A motor's screw shaft must stay against its front stop while the thrust on it changes between 3 N forwards and 3 N backwards. We want a spring behind it that presses on the ball in the shaft's rear end with about 4 N.

The spring sits on the back of a round plate, 15 across; take that face as datum. The plate has a 6 mm hole on the shaft axis and two pegs, 1.6 in diameter, 5.3 to each side, whose ends are closed over the spring. The ball is 1.5 across and turns at up to 3,600 rpm; its crown lies in the hole, 0.10 forwards of the datum. Its place varies by 0.1 either way. An overload may push it back by 0.25, where a hard stop takes over. Behind the datum 1 mm is free.

It runs greased, in up to 90 °C. Yearly quantity: 20,000.

A coil spring would need a seat and more than 1 mm of depth. A flat disc of hard 301 strip, 0.25 thick and 14.8 across, has its own tongue and bears the ball directly.

A short tongue alone would be too stiff: a shift of 0.1 mm must not take the force below 3 N. The slot round the tongue therefore ends in two eyes of R1.8. They leave bands about 1.5 mm wide at the disc's edge, which flex too. I estimate 6.6 N/mm. Bent 0.6 further than it sits, the tongue gives 4 N, and 0.1 mm changes this by 0.7. The wide eyes also spread the stress.

The tongue tapers from about 2.4 mm at its bend to 1.3 at the tip, and leans forwards by 2° as fitted to meet the ball. The program draws it so. It must be made with a bend of 15°, which puts it 0.6 further forwards at the ball; made as drawn, it would not press. Two 1.7 mm holes take the pegs. In an overload I expect 5.7 N and about 1,100 MPa, which must be tested.

CAD program (CadQuery, mm):

```python
"""Preload spring, drawn as fitted; free, its tongue is bent by 15 degrees, not 2. It lies under z = 0; the tongue rises toward the motor."""

import math
import cadquery as cq

SPRING_T = 0.25
SPRING_D = 14.8
PEG_Y = 5.3
SPRING_HOLE_D = 1.7
TONGUE_EYE = (-2.8, 3)  # the slot round the tongue ends in two wide eyes, which spread the stress
TONGUE_EYE_R = 1.8
TONGUE_TIP_W = 1.2
TONGUE_SLOT = 0.8
TONGUE_BEND_X = TONGUE_EYE[0]  # between the eyes
TONGUE_BEND_R = 2
TONGUE_ANGLE = 2
TONGUE_L = 3.5  # beyond the bend
TONGUE_SIN, TONGUE_COS = math.sin(math.radians(TONGUE_ANGLE)), math.cos(math.radians(TONGUE_ANGLE))
TONGUE_KNEE = (TONGUE_BEND_X + TONGUE_BEND_R * TONGUE_SIN, TONGUE_BEND_R * (1 - TONGUE_COS))
PEGS = [(0, -PEG_Y), (0, PEG_Y)]
TONGUE_BEND_L = math.radians(TONGUE_ANGLE) * (TONGUE_BEND_R + SPRING_T / 2)
TONGUE_FLAT_TIP = TONGUE_BEND_X + TONGUE_BEND_L + TONGUE_L
EYE = cq.Vector(*TONGUE_EYE)
CORNER = cq.Vector(TONGUE_FLAT_TIP + TONGUE_SLOT / 2, (TONGUE_TIP_W + TONGUE_SLOT) / 2)
SLOT_RUN = (CORNER - EYE).normalized()
SLOT_ANGLE = math.atan2(SLOT_RUN.y, SLOT_RUN.x)
SLOT_SPREAD = math.acos((TONGUE_EYE_R - TONGUE_SLOT / 2) / (CORNER - EYE).Length)
SLOT_OUT, SLOT_IN = (
    cq.Vector(math.cos(SLOT_ANGLE + way * SLOT_SPREAD), math.sin(SLOT_ANGLE + way * SLOT_SPREAD)) for way in (1, -1)
)
TONGUE_WAIST = EYE.y + TONGUE_EYE_R / SLOT_IN.y  # half its width at the bend


def tongue_window():
    """The slot and the tongue within it, in the flat."""
    eye_in, eye_out = EYE + SLOT_IN * TONGUE_EYE_R, EYE + SLOT_OUT * TONGUE_EYE_R
    corner_out = CORNER + SLOT_OUT * (TONGUE_SLOT / 2)
    end_x = CORNER.x + TONGUE_SLOT / 2
    return (
        cq.Workplane("XY")
        .moveTo(TONGUE_BEND_X, 0)
        .lineTo(TONGUE_BEND_X, TONGUE_WAIST)
        .lineTo(eye_in.x, eye_in.y)
        .threePointArc(EYE - SLOT_RUN * TONGUE_EYE_R, eye_out)
        .lineTo(corner_out.x, corner_out.y)
        .tangentArcPoint((end_x, CORNER.y), relative=False)
        .lineTo(end_x, 0)
        .mirrorX()
        .extrude(-SPRING_T)
    )


disc = (
    cq.Workplane("XY")
    .circle(SPRING_D / 2)
    .pushPoints(PEGS)
    .circle(SPRING_HOLE_D / 2)
    .extrude(-SPRING_T)
    .cut(tongue_window())
)

bend = (
    cq.Workplane("YZ", origin=(TONGUE_BEND_X, 0, 0))
    .center(0, -SPRING_T / 2)
    .rect(2 * TONGUE_WAIST, SPRING_T)
    .revolve(TONGUE_ANGLE, (0, TONGUE_BEND_R + SPRING_T / 2, 0), (-1, TONGUE_BEND_R + SPRING_T / 2, 0))
)

# beyond its bend, from x = 0
taper = SLOT_IN.x / SLOT_IN.y
root_y = TONGUE_WAIST - TONGUE_BEND_L * taper
tip_y = root_y - TONGUE_L * taper
tongue = (
    cq.Workplane(
        cq.Plane(
            origin=(TONGUE_KNEE[0], 0, TONGUE_KNEE[1]),
            xDir=(TONGUE_COS, 0, TONGUE_SIN),
            normal=(-TONGUE_SIN, 0, TONGUE_COS),
        )
    )
    .polyline([(0, -root_y), (TONGUE_L, -tip_y), (TONGUE_L, tip_y), (0, root_y)])
    .close()
    .extrude(-SPRING_T)
)

result = disc.union(bend).union(tongue)
```
